- Turns a crankshaft's rotation into the rocking and side step of a toy robot's leg, at 71 rpm.
- Datum: the shaft's axis and the rear face of the leg strut.
- Shaft: 3 mm steel with one flat, 2.5 mm across it, ending 2 mm behind the datum face.
- Throw: 2.8 mm, 36° anticlockwise from the flat, seen from the front. The same part must serve both legs.
- Strut: ABS, 8 mm deep, with an 11.0 mm eye and a recess 13.1 mm wide and 1.1 deep at the back. It must not slip off backward.
- Behind: a 5.9 mm bearing hole in the ABS shell, from 0.15 to 2.4 mm behind the datum face.
- In front: another eccentric, 8.15 mm ahead of the datum face.
- Torque: up to 54 mN m when the drive's clutch slips.
- Greased, indoors; 400,000 a year.

Acetal runs well against ABS with a little grease, and injection moulding makes journal, flange and bearing spigot in one piece.

The journal is 10.8 mm across, which gives 0.2 mm of play in the eye. With a throw of 2.8 mm it still leaves 1.1 mm of wall beside the 3 mm shaft. A flange, 12.8 mm across and 1 mm thick, sinks into the strut's recess and keeps the leg on. Behind it a 5.6 mm spigot runs in the shell, so the leg hangs between two bearings and not on a free shaft end.

The bore has the shaft's flat, which carries the torque; the press fit of 0.05 mm only takes out play. Three blind cores in the thick side even out the wall, so the journal shrinks rounder. The gate lies on a flat, 0.5 mm deep, at the flange's edge, where its mark touches nothing.

The part in OpenSCAD (millimetres):

```openscad
// Leg eccentric. The shaft's axis is y, which points to the back; the strut's rear face, the datum, lies at y = 3.
// Its throw points along +x. The flange keeps the strut on, and the spigot behind it runs in the rear shell.

$fn = 96;
eps = 0.01;

DRAFT = 1;  // degrees, on the blind cores
LEG_THROW = 2.8;
LEG_LEAD = 36;
STRUT_Y = [3, -5];
FLOAT = 0.15;
TIGHT = 0.05;
CRANK_D = 3;
CRANK_FLAT = 2.5;
HUB_D = 5.6;
HUB_Y = [5.2, -15.6];
LEG_ECCENTRIC_D = 10.8;
ECCENTRIC_FLANGE = [12.8, 1];
ECCENTRIC_CORES = [[2.2, 0, 3.4], [-0.6, 3.1, 2], [-0.6, -3.1, 2]];  // x, z and diameter
GATE_FLAT = 0.5;

flange = ECCENTRIC_FLANGE[0];
thick = ECCENTRIC_FLANGE[1];
front = STRUT_Y[1] - FLOAT;
back = STRUT_Y[0];
r = LEG_ECCENTRIC_D / 2;
hub = HUB_D / 2;
taper = (back - thick - front) * tan(0.6) / 2;
tip = LEG_THROW + flange / 2;

// A profile (radius, y) revolved about the y axis.
module spun(profile) {
    rotate([-90, 0, 0])
        rotate_extrude()
            polygon(profile);
}

// Round, d across at y0, widening by the draft toward y1, in front of it.
module rod(x, z, y0, y1, d, draft = 0) {
    length = y0 - y1;
    translate([x, y0, z])
        rotate([90, 0, 0])
            cylinder(h = length, r1 = d / 2, r2 = d / 2 + length * tan(draft));
}

// A hole from y0 back to y1, with a lead-in at y0.
module hole(y0, y1, d, lead = 0.3) {
    spun([
        [0, y0 - eps],
        [d / 2 + lead + eps, y0 - eps],
        [d / 2, y0 + lead],
        [d / 2, y1],
        [0, y1]
    ]);
}

// A bore from y0 back to y1, tight on the crankshaft, with a lead-in at y0 and its flat so many degrees from +x.
module d_hole(y0, y1, turn = 0) {
    flat = CRANK_FLAT - (CRANK_D + TIGHT) / 2;
    rotate([0, -turn, 0])
        difference() {
            hole(y0, y1, CRANK_D - TIGHT, 0.25);
            linear_extrude(height = 6, center = true)
                polygon([
                    [flat + 0.6, y0 - 0.3],
                    [flat, y0 + 0.3],
                    [flat, y1 + 1],
                    [CRANK_D, y1 + 1],
                    [CRANK_D, y0 - 0.3]
                ]);
        }
}

difference() {
    union() {
        translate([LEG_THROW, 0, 0])
            spun([
                [0, front],
                [r - 0.35, front],
                [r - taper, front + 0.3],
                [r + taper, back - thick],
                [flange / 2, back - thick],
                [flange / 2, back],
                [0, back]
            ]);
        spun([
            [0, back - thick / 2],
            [hub, back - thick / 2],
            [hub, HUB_Y[0] - 0.3],
            [hub - 0.3, HUB_Y[0]],
            [0, HUB_Y[0]]
        ]);
    }
    d_hole(front, HUB_Y[0] + 1, -LEG_LEAD);
    translate([tip - GATE_FLAT, front, -r])
        cube([GATE_FLAT + 1, HUB_Y[0] - front, 2 * r]);
    for (core = ECCENTRIC_CORES)
        rod(LEG_THROW + core[0], core[1], back - 1.5, front - 0.1, core[2], DRAFT);
}
```
